Nitrogen at 60 bar enters a tank through this fitting, and a 6 mm valve needle passes along its axis into the tank. Its datum is the face that clamps a copper ring, 18.2x22x1.5, on the tank cap's 26 mm boss; the cap has M18x1.5 for 11.5 mm below the ring. An 8 mm side pipe joins for good, square to the axis, 12.5 mm above the datum. The needle's bonnet screws in from the outer end with M12x1; its copper ring, 12.2x15.5x1.5, must rest 43.8 mm above the datum, because the needle's length depends on it. Seating the cap's ring takes 45 N m. The side pipe's port, 93.5 mm from the axis, may take a 50 N knock. Build five a year, for a 100 bar water test.

Everything but the side pipe lies on one axis, so this is a turned piece, in 304, which brazes well and stands the damp. The body is 25 mm across and 46.5 mm long. An 11 mm bore runs through it: round the 6 mm needle that leaves 67 mm² for gas, and it is also the tap drill for the bonnet's M12x1.

The tightest section is the thread's relief, 15.75 mm outside and 11 mm inside. 45 N m pulls with about 12.5 kN, or 125 MPa there. A short full-diameter neck above the relief centres the copper ring. At the outer end, a 16.5 mm spot face, 2.7 mm deep, seats the bonnet's ring, and a 22 mm hexagon takes the spanner. The side pipe sits in an 8.1 mm socket that stops 0.8 mm short of the bore, so the pipe has a floor to rest on, with a 4 mm hole for the gas.

The model, in FreeCAD:

```python
"""Feed stem."""

import math
import FreeCAD as App
import Part
from FreeCAD import Vector

SLIP = 0.1  # brazing gap round the side pipe, on the diameter
EDGE = 0.3
STEM_THREAD = (18, 1.5)  # diameter, pitch
BONNET_THREAD = (12, 1)
COARSE_RUN_OUT = 3
RING_NECK = 0.8  # centres a copper ring over the thread's relief
FEED_STEM_D = 25
FEED_STEM_L = 46.5
STEM_AF = 22
STEM_HEX_L = 8
FEED_HEX_TURN = 30
STEM_IN = 13
PIPE_D, PIPE_Z = 8, 12.5
PIPE_BORE = 4
PIPE_FOOT = 6.3
STEM_END_Z = 12.5
SPOT_Z = 9.8
SPOT_D = 16.5
BONNET_TAPPED = 9


def core(thread):
    """The tap drill of a thread."""
    d, pitch = thread
    return round(d - pitch, 1)


def half_section(outside, inside):
    """Half the section of a turned piece. Corners are (diameter, z) or (diameter, z, chamfer), in rising order."""
    corners = outside + inside[::-1]
    sharp = [Vector(d / 2, 0, z) for d, z, *_ in corners]
    points = []
    for i, (d, z, *edge) in enumerate(corners):
        p = sharp[i]
        if edge:
            for q in (sharp[i - 1], sharp[(i + 1) % len(sharp)]):
                points.append(p + (q - p).normalize() * edge[0])
        else:
            points.append(p)
    return Part.Face(Part.makePolygon(points + points[:1]))


def groove_ring(groove, mouth):
    """The ring cut out by a groove, from its floor to the diameter mouth."""
    d, z, width = groove
    base = Vector(0, 0, z)
    return Part.makeCylinder(mouth / 2, width, base).cut(Part.makeCylinder(d / 2, width, base))


def tip(thread, z):
    """The chamfered corner at which a male thread starts."""
    d, pitch = thread
    return d, z, round(pitch * 2 / 3, 1)


def relief(thread, z, width):
    """The run-out groove of a male thread."""
    d, pitch = thread
    return d - 1.5 * pitch, z, width  # diameter of its floor, lower flank, width


STEM_RELIEF = relief(STEM_THREAD, -RING_NECK - COARSE_RUN_OUT, COARSE_RUN_OUT)
SPOT_DEPTH = STEM_END_Z - SPOT_Z
STEM_BORE = core(BONNET_THREAD)


def stem_outside(d, length):
    return [tip(STEM_THREAD, -STEM_IN), (STEM_THREAD[0], 0), (d, 0, EDGE), (d, length, EDGE)]


def stem_inside(length):
    tapped = length - SPOT_DEPTH - BONNET_TAPPED
    return [(STEM_BORE, -STEM_IN, EDGE), (STEM_BORE, tapped), (BONNET_THREAD[0], tapped), (BONNET_THREAD[0], length - SPOT_DEPTH),
            (SPOT_D, length - SPOT_DEPTH), (SPOT_D, length, EDGE)]


d = FEED_STEM_D
length = FEED_STEM_L
hex_turn = FEED_HEX_TURN

body = half_section(stem_outside(d, length), stem_inside(length)).revolve(Vector(0, 0, 0), Vector(0, 0, 1), 360)
body = body.cut(groove_ring(STEM_RELIEF, d))

hex_z = length - STEM_HEX_L
hex_r = STEM_AF / 2 / math.cos(math.radians(30))
hex_angles = [math.radians(hex_turn + 60 * i) for i in range(6)]
hex_points = [Vector(hex_r * math.cos(a), hex_r * math.sin(a), hex_z) for a in hex_angles]
hexagon = Part.Face(Part.makePolygon(hex_points + hex_points[:1])).extrude(Vector(0, 0, STEM_HEX_L))
body = body.cut(Part.makeCylinder(d, STEM_HEX_L, Vector(0, 0, hex_z)).cut(hexagon))

pipe_bore = Part.makeCylinder(PIPE_BORE / 2, d / 2, Vector(0, 0, PIPE_Z), Vector(1, 0, 0))
pipe_seat = Part.makeCylinder((PIPE_D + SLIP) / 2, d / 2, Vector(PIPE_FOOT, 0, PIPE_Z), Vector(1, 0, 0))
body = body.cut(pipe_bore).cut(pipe_seat)

result = body.removeSplitter()
Part.show(result)
```
